- Sits on the servomotor that swings a robot on its base, and drives a large gear beyond the shaft's end.
- Distances count from the motor's flange face along the shaft.
- Shaft: 24 mm, ending at 58; key 8 × 7 mm from 16 to 54; M8 thread in its end, 19 mm deep.
- Driven gear: 122 teeth, module 1.5, 20°, axis 120 mm away, teeth from 68 to 82.
- Room: a round pocket of 66 mm from 7 to 93.
- 21 N m peak, reversing, at up to 3,900 rpm, in grease.
- It must not creep along the shaft.
- 1,500 a year.

The driven gear lies wholly past the shaft's end, so the pinion is a sleeve that carries its teeth out in front. The centre distance gives 2 × 120 / 1.5 − 122 = 38 teeth, 60 mm over the tips, with 3 mm to the pocket. They run from 66 to 84, 2 mm past the gear on each side.

The 40 mm hub starts at 14. A 24 mm bore ends at a shoulder 6 mm thick, which sits on the shaft's end. An M8 screw and a thick washer clamp it there, sunk in a 25 mm recess under the teeth. The key carries the torque. Its keyway runs the whole length, so that it can be broached.

The steel is 42CrMo4, turned, broached and hobbed. The teeth are induction hardened and the bore is ground afterwards; a 24.6 mm relief before the shoulder lets the wheel run out. Peak tooth force is 21 / 0.0285 = 740 N.

The part in CadQuery (millimetres):

```python
"""S pinion."""

import math
import cadquery as cq

LEAD_IN = 0.5


def polar(radius, angle):
    return radius * math.cos(math.radians(angle)), radius * math.sin(math.radians(angle))


S_MODULE = 1.5
S_PINION_TEETH = 38
S_MOTOR_FACE = 265
BIG_SHAFT = 24
BIG_SHAFT_END = 58
R_TUBE = 35
KEYS = {24: (8, 7, 4), 14: (5, 5, 3), 10: (3, 3, 1.8), R_TUBE: (5, 3, 1.9)}  # DIN 6885 by shaft: width, height, depth in the shaft; the row for 35, a low key on a tube, is not used here
KEY_ROOM = 0.3


def key_levels(shaft):
    """The floor of a key's groove and the key's back, from the axis."""
    floor = shaft / 2 - KEYS[shaft][2]
    return floor, floor + KEYS[shaft][1]


def keyway(shaft, start, end):
    """A hub's keyway toward +x."""
    return (
        cq.Workplane("XY", origin=(0, 0, start))
        .box(key_levels(shaft)[1] + KEY_ROOM, KEYS[shaft][0], end - start, centered=(False, True, False))
    )


S_GEAR_FACES = (183, 197)
BACKLASH = 0.08
PINION_FACES = (S_MOTOR_FACE - S_GEAR_FACES[1] - 2, S_MOTOR_FACE - S_GEAR_FACES[0] + 2)
PINION_SHOULDER = (BIG_SHAFT_END, BIG_SHAFT_END + 6)
PINION = (
    [(40, 14, PINION_FACES[0]), (S_MODULE * (S_PINION_TEETH + 2), *PINION_FACES)],
    [(BIG_SHAFT, 14, BIG_SHAFT_END), (18, *PINION_SHOULDER), (25, PINION_SHOULDER[1], PINION_FACES[1])],
)
PINION_RELIEF = (BIG_SHAFT + 0.6, BIG_SHAFT_END - 2.2, BIG_SHAFT_END - 0.2)  # the grinding wheel runs out in it


def flank(module, teeth, backlash):
    """Radius and half angle of an involute tooth of 20 degrees, from root to tip."""
    pitch = module * teeth / 2
    base, root, tip = pitch * math.cos(math.radians(20)), pitch - 1.25 * module, pitch + module

    def involute(radius):
        angle = math.acos(min(base / radius, 1))
        return math.tan(angle) - angle

    half = (math.pi * module / 2 - backlash) / (2 * pitch) + involute(pitch)
    return [(r, math.degrees(half - involute(r))) for r in (root + (tip - root) * k / 2 for k in range(3))]


def toothed(module, teeth, start, end):
    side = flank(module, teeth, BACKLASH)
    outline = cq.Workplane("XY", origin=(0, 0, start))
    for k in range(teeth):
        middle = 360 * k / teeth
        rise, fall = ([polar(r, middle + sign * a) for r, a in side] for sign in (-1, 1))
        outline = outline.lineTo(*rise[0]) if k else outline.moveTo(*rise[0])
        outline = outline.threePointArc(*rise[1:]).lineTo(*fall[2]).threePointArc(fall[1], fall[0])
    return outline.close().extrude(end - start)


(hub, teeth), (bore, shoulder, recess) = PINION
bore_r, shoulder_r, recess_r, relief_r = (d / 2 for d in (bore[0], shoulder[0], recess[0], PINION_RELIEF[0]))

inside = (
    cq.Workplane("XZ")
    .polyline([
        (0, bore[1]),
        (bore_r + LEAD_IN, bore[1]),
        (bore_r, bore[1] + LEAD_IN),
        (bore_r, PINION_RELIEF[1]),
        (relief_r, PINION_RELIEF[1]),
        (relief_r, PINION_RELIEF[2]),
        (bore_r, PINION_RELIEF[2]),
        (bore_r, bore[2]),
        (shoulder_r + LEAD_IN, shoulder[1]),
        (shoulder_r, shoulder[1] + LEAD_IN),
        (shoulder_r, shoulder[2] - LEAD_IN),
        (shoulder_r + LEAD_IN, shoulder[2]),
        (recess_r, recess[1]),
        (recess_r, recess[2] - LEAD_IN),
        (recess_r + LEAD_IN, recess[2]),
        (0, recess[2]),
    ])
    .close()
    .revolve(360, (0, 0), (0, 1))
)

pinion = (
    cq.Workplane("XY", origin=(0, 0, hub[1]))
    .circle(hub[0] / 2)
    .extrude(hub[2] - hub[1])
    .faces("<Z")
    .chamfer(LEAD_IN)
    .union(toothed(S_MODULE, S_PINION_TEETH, *PINION_FACES))
    .cut(inside)
    .cut(keyway(BIG_SHAFT, hub[1], teeth[2]))
)

result = pinion
```
